One piece carries an air piston's force to three jaws: 7,070 N down, 6,650 N up, over 18.9 mm. Datum: its axis and underside, mm.

At 0, 120 and 240° each jaw has a T-slot leaning outward 37° from the axis. Its outer face meets the underside plane at radius 35.5. The slot is 19 wide and 6.04 thick, with a 10 wide throat through 6.1 thick lips and 18 behind. With the jaws closed, only the lowest 5.6 of height engages. The body leaves 18 wide arm room to radius 50, and 14.6 of height.

Above, a bronze bush of 28 bore and a 28 x 2.5 O-ring surround the rod. The piston's 28 socket, 4 deep, seats 50 above the underside. An M10 screw comes through it, and a 3.2 hole at radius 10.9, 0°, clocks it. Air must not leak past the screw. Greased; 250 a year.

With the jaws closed the hooks have little to hold by, so I check them there. Closing puts about 3,250 N on each hook. It bears on two flanks 3.5 mm wide and 7.0 mm long on the slope, which is 66 MPa, sliding. That asks for a hardened, ground face: 16MnCr5, case hardened.

Each hook is 17 mm wide and 6 mm thick on a 6 mm neck. The 1.5 mm root radii stay inside the 10 mm throat. A small ramp on the hook's lower end helps it enter the slot.

Hub and rod are one turned piece, so no joint lies between them. The disc is 14 mm high, which clears the room by 0.6 mm, and is milled away between the three arms. The rod is ground to 27.96 mm. Its end has the M10 thread, a 1.15 mm deep groove for a face seal round the screw, and a hole for a 3 mm dowel.

The model, in build123d:

```python
"""Wedge hub. Origin in the underside; the first arm lies along +X."""

from math import cos, radians, sin, tan
from build123d import *

STROKE = 18.9  # of the piston
WEDGE_ANGLE = 37  # from the axis; gives the rated grip with the friction of greased slides
EDGE = 0.3
THREAD_LEAD = 0.2
DRILL_ANGLE, REAM_STOCK, REAM_ROOM = 118, 0.2, 1
DOWEL_PRESS = 0.02
LEAD, LEAD_ANGLE = 1, 30  # lead-in of bores and ends that pass a seal
FLOOR_Z = 42.5
ROD_D = 28
ARM_ANGLES = (0, 120, 240)
HUB_D, HUB_H, HUB_CORE_R = 90, 14, 6.5
VALLEY_L = HUB_H + 0.5
HOOK_X = 35.5  # where the outer face meets the hub's underside
HOOK_W, HOOK_T, NECK_W, NECK_L = 17, 6, 6, 6.5
HOOK_ROOT_R = 1.5
HOOK_LEAD, HOOK_LEAD_ANGLE = 0.5, 20  # on the end that enters the jaw
HUB_Z = STROKE + 0.5  # underside with the jaws closed
ROD_PLAY = 0.04
RELIEF_D, RELIEF_W, RELIEF_RAMP, RELIEF_ROOT_R = 27, 2, 1, 0.8
ROD_THREAD_L, ROD_DRILL_L = 20.5, 24  # M10
JOINT_GROOVE_R, JOINT_GROOVE_W, JOINT_GROOVE_L = 7.2, 2, 1.15  # in the rod's end, for the seal round the piston screw
KEY_D, KEY_L, KEY_OUT, KEY_R = 3, 6, 2, 10.9  # dowel in the rod's end, which clocks the piston once the socket has centred it
FLANGE_T = 4
SKIRT_L = 2.7
PISTON_Z = FLOOR_Z + FLANGE_T + STROKE - SKIRT_L  # underside with the jaws closed
SOCKET_L = 4
SOCKET_Z = SKIRT_L + SOCKET_L
HUB_L = PISTON_Z + SOCKET_Z - HUB_Z
M10 = (10, 1.5, 8.5)


def polar(radius, angle, side=0):
    """The point at this radius and angle, moved sideways to the left."""
    c, s = cos(radians(angle)), sin(radians(angle))
    return radius * c - side * s, radius * s + side * c


LEAD_R = LEAD * tan(radians(LEAD_ANGLE))
DOWN = (Align.CENTER, Align.CENTER, Align.MAX)


def on_top(points, z):
    return Locations(*[(x, y, z) for x, y in points])


def drill_point(d):
    return d / 2 / tan(radians(DRILL_ANGLE / 2))


def drilled_hole(d, depth):
    Hole(d / 2, depth)
    with Locations((0, 0, -depth)):
        Cone(0, d / 2, drill_point(d), align=DOWN, mode=Mode.SUBTRACT)


def tapped_hole(thread, thread_l, drill_l, lead=THREAD_LEAD):
    """A thread at its major diameter with a chamfered mouth, and the tap drill beyond it."""
    d, _, drill = thread
    CounterSinkHole(d / 2, d / 2 + lead, thread_l, 90)
    drilled_hole(drill, drill_l)


def reamed_hole(d, depth, lead=EDGE, lead_angle=90):
    """A dowel hole, with its pilot drill running on beyond the reamer."""
    CounterSinkHole(d / 2, d / 2 + lead, depth, lead_angle)
    drilled_hole(d - REAM_STOCK, depth + REAM_ROOM)


def half_section(*points):
    """A turned piece's outline as (radius, height)."""
    with BuildSketch(Plane.XZ) as section:
        Polygon(*points, align=None)
    return section.sketch


def slope_plane(x, z, angle=0):
    """Across a hook: X runs sideways, Y out of the hook's outer face, Z along the slope."""
    along = (sin(radians(WEDGE_ANGLE)), 0, cos(radians(WEDGE_ANGLE)))
    return Plane(Rot(0, 0, angle) * Plane((x, 0, z), x_dir=(0, -1, 0), z_dir=along).location)


SLOPE_COS = cos(radians(WEDGE_ANGLE))
HOOK_LEAD_X = HOOK_X - HOOK_LEAD / SLOPE_COS

rod_r = (ROD_D - ROD_PLAY) / 2
with BuildPart() as hub:
    # Disc, and rod with a rounded relief at its root
    revolve(half_section(
        (0, 0), (HUB_D / 2, 0), (HUB_D / 2, HUB_H), (RELIEF_D / 2, HUB_H), (RELIEF_D / 2, HUB_H + RELIEF_W - RELIEF_RAMP),
        (rod_r, HUB_H + RELIEF_W), (rod_r, HUB_L - LEAD), (rod_r - LEAD_R, HUB_L), (0, HUB_L)), Axis.Z)
    fillet(hub.edges().filter_by(GeomType.CIRCLE).group_by(Axis.Z)[1].sort_by(SortBy.RADIUS)[0], RELIEF_ROOT_R)

    # Valleys between three arms
    with BuildSketch() as valleys:
        Circle(HUB_D)
        with PolarLocations(HUB_D / 2, len(ARM_ANGLES)):
            Rectangle(HUB_D, HOOK_W, mode=Mode.SUBTRACT)
        fillet([v for v in valleys.vertices() if Vector(v).length < HOOK_W], HUB_CORE_R)
    extrude(amount=VALLEY_L, mode=Mode.SUBTRACT)

    # On each arm the hook's outer face with its lead-in, and a round-cornered groove behind it on either side
    ramp_x, ramp_z = polar(HOOK_T, 90 - WEDGE_ANGLE - HOOK_LEAD_ANGLE)
    for angle in ARM_ANGLES:
        with BuildSketch(slope_plane(HOOK_X, 0, angle)):
            Rectangle(2 * HOOK_W, HUB_H, align=(Align.CENTER, Align.MIN))
            with Locations(*[(s * (NECK_W + HOOK_W / 2) / 2, -HOOK_T - NECK_L / 2) for s in (-1, 1)]):
                RectangleRounded(HOOK_W / 2, NECK_L, HOOK_ROOT_R)
        extrude(amount=HUB_D / 2, both=True, mode=Mode.SUBTRACT)
        with BuildSketch(Plane.XZ.rotated((0, 0, angle))):
            Polygon((HOOK_LEAD_X, 0), (HOOK_LEAD_X + ramp_x, 0), (HOOK_LEAD_X + ramp_x, ramp_z), align=None)
        extrude(amount=HOOK_W, both=True, mode=Mode.SUBTRACT)

    # The rod's end: thread, seal groove, dowel hole
    with on_top([(0, 0)], HUB_L):
        tapped_hole(M10, ROD_THREAD_L, ROD_DRILL_L)
    with BuildSketch(Plane.XY.offset(HUB_L)):
        Circle(JOINT_GROOVE_R + JOINT_GROOVE_W / 2)
        Circle(JOINT_GROOVE_R - JOINT_GROOVE_W / 2, mode=Mode.SUBTRACT)
    extrude(amount=-JOINT_GROOVE_L, mode=Mode.SUBTRACT)
    with on_top([(KEY_R, 0)], HUB_L):
        reamed_hole(KEY_D - DOWEL_PRESS, KEY_L - KEY_OUT)

result = hub.part
```
